Inside a covered linear axis, this piece links two rail carriages to the saddle outside and holds the drive belt's ends. Datum: x from its middle along the axis, z from the beam's centre line.

- Carriages: tops at z = 5, centres at x = ±26, each with four M3 holes at 15 x 20. Each is 34.7 long.
- Beam: at least 27.6 wide inside up to z = 18.5, then a mouth 22 wide up to its top at z = 22.
- Cover strip, 27 wide: rises from z = 21.7 at x = ±26 to 27.5 over the middle, on a separate glide 13 x 14.
- Saddle: underside at z = 28, M3 screws at x = ±9, y = ±17.
- Belt: 3 mm pitch, 10 wide, tooth lands at z = 14.9. Pull is 100 N at most.
- End stop: two buffers at y = ±11, z = 9, 7 across and 6 long, on a wall. They meet 1.3 kg at 0.76 m/s and give about 1.8.
- 60 a year.

The saddle must be reached through a 22 mm mouth while the strip passes between the two. So the part rises as a neck and spreads out under the strip.

It is milled from 6061. The body is 79 x 26 and 9.9 thick, with 0.8 free on each side in the beam. The neck is 17 long and 20.8 wide, with 0.6 free in the mouth. Above the beam a 3 mm bridge reaches out to two cheeks, which rise to the saddle at z = 28. The cheeks stand 28 apart, so the 27 mm strip runs between them and is shielded.

Eight cross grooves at each end, 3 mm apart, take the belt's teeth. The outermost runs out through the end face, so the pull goes into the other seven and not into friction. Tapped holes beside them hold a clamp plate.

The body ends 3.85 short of the carriages' outer ends. The buffers meet the body above them, and the carriages still stop 2.15 short of the wall before the buffers give.

CAD program (build123d, mm):

```python
"""Slider."""

import math
from typing import NamedTuple
from build123d import *

X, Y, Z = (1, 0, 0), (0, 1, 0), (0, 0, 1)
CUT = Mode.SUBTRACT
RISING, SINKING = (Align.CENTER, Align.CENTER, Align.MIN), (Align.CENTER, Align.CENTER, Align.MAX)
PITCH = {2: 0.4, 2.5: 0.45, 3: 0.5, 4: 0.7, 5: 0.8, 6: 1, 8: 1.25, 10: 1.5}  # ISO 261, coarse
CLEARANCE = {2: 2.4, 2.5: 2.9, 3: 3.4, 4: 4.5, 5: 5.5, 6: 6.6}  # ISO 273, medium
COUNTERBORE = {2: 4.4, 2.5: 5, 3: 6.2, 4: 7.6, 5: 9.5, 6: 11}
CAP = "ISO4762"
SUNK = "ISO10642"
BELT_3M = (3, 10, 0.8, 0.38, 1.15)
GUIDE_12 = (12, 8, 25, 4.5, 27, 13, 34.7, 21.7, 15, 20, 3.5)  # miniature guide: rail width, height, hole pitch, counterbore; block width, height, length, steel length, holes along and across, thread depth


def facing(way, *points):
    """Places whose z points that way."""
    return [Location(Plane(origin=p, x_dir=Y if abs(way[0]) > 0.9 else X, z_dir=way)) for p in points]


def both(*sizes):
    return [sign * size for size in sizes for sign in (-1, 1)]


class Screws(NamedTuple):
    """A set of like screws. The places lie on the joint face, with z toward the heads; grip is the length above that face.
    Those that are locked go in with medium thread lock, which also seals their holes."""

    standard: str
    d: float
    length: float
    grip: float
    places: list
    locked: bool = False

    def heads(self):
        return [p * Pos(0, 0, self.grip) for p in self.places]

    def only(self, *which):
        return self._replace(places=[self.places[k] for k in which])

    def at(self, *frames):
        return self._replace(places=[frame * p for frame in frames for p in self.places])


BEAM_W = 40
SEAT_Z = -8
ARM_TEETH = 32
STRIP_RUN = 26
SADDLE_Z = (-22, 34)
SADDLE_T = 6
SLIDER_L, SLIDER_W, BLOCK_PITCH = 79, 26, 52
NECK_L, NECK_W, BRIDGE_Z, BELT_WAY = 17, 20.8, (22.4, 25.4), (11.6, 18)  # the slider rises through the beam's mouth, and reaches out under the strip to the saddle
GLIDE = (13, 14, 1.5)
CHEEK_Y = (14, BEAM_W / 2)
SLIDER_Z, SADDLE_UNDER = SEAT_Z + GUIDE_12[5], SADDLE_Z[1] - SADDLE_T
BELT_Z = ARM_TEETH * BELT_3M[0] / (2 * math.pi)
BED_Z, GRIP_X = round(BELT_Z - BELT_3M[3], 1), range(18, 40, 3)  # the belt's ends lie in grooves of the slider
BELT_CLAMP = (23, NECK_W, 3)
SLIDER_SCREWS = Screws(CAP, 3, 6, 3, facing(Z, *[(c + x, y, SLIDER_Z) for c in both(BLOCK_PITCH / 2) for x in both(GUIDE_12[8] / 2) for y in both(GUIDE_12[9] / 2)]), locked=True)
BELT_SCREWS = Screws(SUNK, 2.5, 10, BELT_CLAMP[2] + 1.1, facing(Z, *[(x, y, BED_Z) for x in both(25.5) for y in both(7.2)]), locked=True)
SADDLE_SCREWS = Screws(SUNK, 3, 10, SADDLE_T, facing(Z, *[(x, y, SADDLE_UNDER) for x in both(9) for y in both(sum(CHEEK_Y) / 2)]))
GLIDE_SCREW = Screws(CAP, 2, 4, 1.2, facing(Z, (0, 0, BRIDGE_Z[1] - GLIDE[2])), locked=True)


def rectangle(across, up, radius=0):
    with BuildSketch() as sketch:
        with Locations((sum(across) / 2, sum(up) / 2)):
            Rectangle(abs(across[1] - across[0]), abs(up[1] - up[0]))
        if radius:
            fillet(sketch.vertices(), radius)
    return sketch.sketch


def outline(*corners):
    """A polygon; a third number rounds that corner."""
    points = [c[:2] for c in corners]
    clockwise = sum((b[0] - a[0]) * (b[1] + a[1]) for a, b in zip(points, points[1:] + points[:1])) > 0
    with BuildSketch() as sketch:
        Polygon(*(points[::-1] if clockwise else points), align=None)
        for corner in corners:
            if len(corner) == 3:
                fillet(sketch.vertices().sort_by_distance((*corner[:2], 0))[0], corner[2])
    return sketch.sketch


def slot(d, start, end):
    with BuildSketch() as sketch:
        SlotCenterPoint((Vector(start) + Vector(end)) / 2, end, d)
    return sketch.sketch


def grown(shape, by):
    with BuildSketch() as sketch:
        add(shape)
        offset(amount=by)
    return sketch.sketch


def blended(shape, radius):
    """With its inside corners rounded."""
    return grown(grown(shape, radius), -radius)


def prism(sketch, axis, span, mode=Mode.ADD):
    """Extrudes between two coordinates: along X from a sketch in (y, z), along Y from (x, z), along Z from (x, y)."""
    low, high = sorted(span)
    plane = {X: Plane.YZ.offset(low), Y: Plane.XZ.offset(-low), Z: Plane.XY.offset(low)}[axis]
    extrude(plane * sketch, high - low, dir=axis, mode=mode)


def drill(places, d, depth, lead_in=0):
    with Locations(*places):
        Cylinder(d / 2, depth, align=SINKING, mode=CUT)
        if lead_in:
            Cone(d / 2, d / 2 + lead_in, lead_in, align=SINKING, mode=CUT)


def thread(places, d, depth, blind=True):
    """A tapped hole; a blind one is drilled two pitches further."""
    drill(places, d, depth)
    if blind:
        drill(places, d - PITCH[d], depth + 2 * PITCH[d])


def tap(screws, through=0):
    thread(screws.places, screws.d, through or math.ceil(2 * (screws.length - screws.grip + 1.5 * PITCH[screws.d])) / 2, not through)


def clear(screws, sink=0):
    """Clearance holes; countersunk, or counterbored for sink above the heads' seats."""
    seats = screws.heads()
    drill(seats, CLEARANCE[screws.d], screws.grip)
    with Locations(*seats):
        if screws.standard == SUNK:
            Cone(CLEARANCE[screws.d] / 2, 1.12 * screws.d, 1.12 * screws.d - CLEARANCE[screws.d] / 2, align=SINKING, mode=CUT)
        elif sink:
            Cylinder(COUNTERBORE[screws.d] / 2, sink, align=RISING, mode=CUT)


def spots(screws, axes="XY"):
    return [tuple(getattr(p.position, a) for a in axes) for p in screws.places]


end, waist, floor = SLIDER_L / 2, NECK_L / 2 + 3, BED_Z - 1.5
side = [(-end, SLIDER_W / 2), (-waist, SLIDER_W / 2), (-waist, NECK_W / 2, 2.2), (waist, NECK_W / 2, 2.2), (waist, SLIDER_W / 2), (end, SLIDER_W / 2)]
cheeks = [rectangle(both(STRIP_RUN), [s * y for y in CHEEK_Y]) for s in (-1, 1)]
with BuildPart() as slider:
    prism(outline(*side, *[(c[0], -c[1], *c[2:]) for c in side[::-1]]), Z, (SLIDER_Z, BED_Z))
    prism(rectangle(both(NECK_L / 2), both(NECK_W / 2)), Z, (BED_Z, BRIDGE_Z[0]))
    prism(blended(rectangle(both(NECK_L / 2), both(CHEEK_Y[1])) + cheeks, 3.2), Z, BRIDGE_Z)
    for cheek in cheeks:
        prism(cheek, Z, (BRIDGE_Z[1], SADDLE_UNDER))
    prism(rectangle(both(NECK_L), both(GLIDE[1] / 2 + 0.05)), Z, (BRIDGE_Z[1] - GLIDE[2], SADDLE_UNDER), CUT)
    prism(rectangle(both(GRIP_X[0] - 1.5), both(BELT_WAY[0] / 2), 2.2), Z, (SLIDER_Z, BELT_WAY[1]), CUT)
    for x in both(*GRIP_X):
        prism(slot(2.2, (x, -5), (x, 5)), Z, (floor, BED_Z), CUT)
    for x, y in spots(SLIDER_SCREWS):
        prism(slot(6.4, (x, y), (x, math.copysign(CHEEK_Y[0] - 3.2, y))), Z, (SLIDER_Z + SLIDER_SCREWS.grip, BED_Z), CUT)
    clear(SLIDER_SCREWS)
    tap(BELT_SCREWS)
    tap(GLIDE_SCREW, BRIDGE_Z[1] - GLIDE[2] - BELT_WAY[1])
    tap(SADDLE_SCREWS, SADDLE_UNDER - BRIDGE_Z[0])

result = slider.part
```
